The steering angle of a field robot is read at the top of one kingpin. This part closes the kingpin's bearing housing and carries the sensor. Datum: the housing's top face, on the kingpin axis.

- Housing: 99.9 mm outside, 80 mm bore, with M5 threads 45 mm fore and aft of the axis.
- A magnet in a 14 mm round holder turns with the kingpin and stands 3.5 mm above the datum.
- Sensor: flat underside, body 32 mm across, two ears with 4.5 mm holes 44 mm apart and 5 mm thick. It is fixed with M4 x 10 screws from above, and its lead leaves across the machine.
- Gap from magnet to sensor: at least 1 mm, at most 8.
- Nothing near the magnet may bend its field.
- Splashed soil and water; 50 a year.

Steel would draw the magnet's field aside, so the cap is aluminium.

Its thickness sets the sensing gap. With 5 mm the sensor's underside lies 1.5 mm above the magnet, which is close but can't touch. The same 5 mm takes all the thread that an M4 x 10 screw has left below a 5 mm ear.

The magnet stands in a 20 mm window, 3 mm clear all round, and the 32 mm sensor body covers that window. The disc is 104 mm across, so it overlaps the housing's edge by 2 mm and sheds water. That alone doesn't keep the bearing dry: splashed water would creep through dry flat joints and down the M4 threads, which go right through. So the cap is bedded on the housing in a thin film of neutral-cure silicone, spread all round its screw holes, the sensor in a thin bead of it round the window, and the M4 screws are set in it too. The faces are wiped free of grease first, and the screws are tightened while the silicone is wet, so that it squeezes out and the 1.5 mm gap stays. Whoever changes the sensor lays a new bead.

All four screw holes lie on one line, fore and aft: two of 5.5 mm at 45 mm for the housing, and two M4 threads at 22 mm for the sensor. The lead can then leave at right angles, between the screws.

A flat disc with round holes is laser-cut and tapped, with no tooling for 50 a year.

The model, in FreeCAD:

```python
"""Sensor cap. The kingpin's magnet stands in its window, 1.5 under the sensor. Cap, sensor and M4 screws are set in sealant."""

import math
import FreeCAD as App
import Part
from FreeCAD import Vector

CENTRE = [(0, 0)]
CARTRIDGE_D = 100
KING_CAP_PCD = 90
KING_CAP_T = 5
SENSOR_PCD = 44
SENSOR_WINDOW = 20


def ring_of(count, pcd, start=45):
    return [(pcd / 2 * math.cos(a), pcd / 2 * math.sin(a)) for k in range(count) for a in [math.radians(start + 360 * k / count)]]


def rods(d, z0, z1, at=CENTRE):
    return [Part.makeCylinder(d / 2, z1 - z0, Vector(x, y, z0)) for x, y in at]


tapped = ring_of(2, SENSOR_PCD, 0)

cap = rods(CARTRIDGE_D + 4, 0, KING_CAP_T)[0]
bores = rods(5.5, 0, KING_CAP_T, ring_of(2, KING_CAP_PCD, 0))
bores += rods(4, 0, KING_CAP_T, tapped)
bores += rods(SENSOR_WINDOW, 0, KING_CAP_T)

result = cap.cut(bores)
Part.show(result)
```
